- Seals a removable flat lid on the back of a robot's elbow box against weld fume, dust and traces of oil.
- Origin at the box's centre line, x across, y up. Box rim and lid share one outline through (0, 70), (57, 68.5), (70, 57), (70, −57), (57, −69.5), (0, −71), mirrored in x, corners R 4.
- The rim is 12 mm wide all round. Inside it the box is open, and fitters pass a motor and belt through.
- Four M4 screws at (±63, ±38) clamp the lid.
- Lid and rim are to stand 0.8 mm apart when tightened.
- The lid is opened for service, so the seal must come away whole and go back in place. 300 a year.

Dust, fume and a little oil call for NBR. I cut it from soft closed-cell NBR sponge, 1.5 mm thick, which is squeezed to 0.8 mm: 47 % compression, enough to take up small unevenness in rim and lid. Such sponge often contains PVC, which gives off hydrogen chloride under a laser, so it is cut with a plotter knife, which needs no die for 300 a year.

Solid NBR, 1 mm thick, would miss its squeeze of 20 % along the top and bottom, where the screws stand 126 mm apart. It needs at least 1 MPa for that, or 12 N per mm of rim, which would bow the 4.76 mm aluminium lid by about 0.9 mm between the screws and lift its top and bottom edges, which run on past the screws, by about 0.5 mm more: 1.4 mm, seven times the 0.2 mm squeeze. At 0.8 mm the sponge presses with about 0.1 MPa, which lifts those edges by only 0.14 mm and leaves it squeezed by 0.56 mm there. The four holes are 9 mm wide, for M4 washers 0.8 mm thick (ISO 7089) that hold the gap. I ask the lid's designer to have these four washers glued to the lid round its screw holes, so that none drops into the box when it is opened.

A flat one-piece frame locates itself on the four washers and lifts off whole, where a bead of sealant would have to be scraped away and renewed at each service. It covers the full 12 mm rim, following the outline outside and the opening inside.

The weak places are the screw holes. At each 9 mm hole the rim leaves just 0.5 mm of sponge on the inner side and 2.5 mm on the outer. On the inner side the frame swells into a round eye, 16 mm across, with 3.5 mm round the hole, so it is less likely to tear when pulled off. The swelling stands 3 mm into the opening. Sponge also tears more easily than solid rubber, so it is bought with an adhesive back and stuck to the lid, with which it comes away whole and goes back in place.

The model, in OpenSCAD:

```openscad
// Lid gasket.

$fn = 96;

ELBOW_OFFSET = 155;
GASKET_SHEET = 1.5;  // closed-cell NBR sponge, as cut
WASHER_D = 9;  // ISO 7089 M4, 0.8 thick: these washers lie in the gasket's holes and hold the gap

CASE_HALF = 70;
CASE_LOW = 84;
CASE_TOP = 225;
CASE_BEVEL = 13;
LID_LIP = 12;
LID_BOLTS = corners(63, 38);

thickness = GASKET_SHEET;

function corners(u, v) = [[u, v], [-u, v], [-u, -v], [u, -v]];

// The elbow's box, seen from the front: roofed a little, for draft.
module case_section(inset = 0) {
    edge = CASE_HALF - CASE_BEVEL;
    right = [
        [edge, CASE_LOW + 1.5],
        [CASE_HALF, CASE_LOW + CASE_BEVEL + 1],
        [CASE_HALF, CASE_TOP - CASE_BEVEL],
        [edge, CASE_TOP - 1.5]
    ];
    left = [for (i = [3:-1:0]) [-right[i][0], right[i][1]]];
    offset(r = 4)
        offset(delta = -4 - inset)
            polygon(concat([[0, CASE_LOW]], right, [[0, CASE_TOP]], left));
}

// A circle at each screw.
module at_bolts(bolts, d) {
    for (spot = bolts)
        translate(spot)
            circle(d = d);
}

// A gasket's flat: a band between two outlines, with an eye at each screw.
module lid_gasket_face() {
    difference() {
        translate([0, -ELBOW_OFFSET])
            case_section();
        difference() {
            translate([0, -ELBOW_OFFSET])
                case_section(LID_LIP);
            at_bolts(LID_BOLTS, WASHER_D + 2 * 3.5);
        }
        at_bolts(LID_BOLTS, WASHER_D);
    }
}

linear_extrude(height = thickness)
    lid_gasket_face();
```
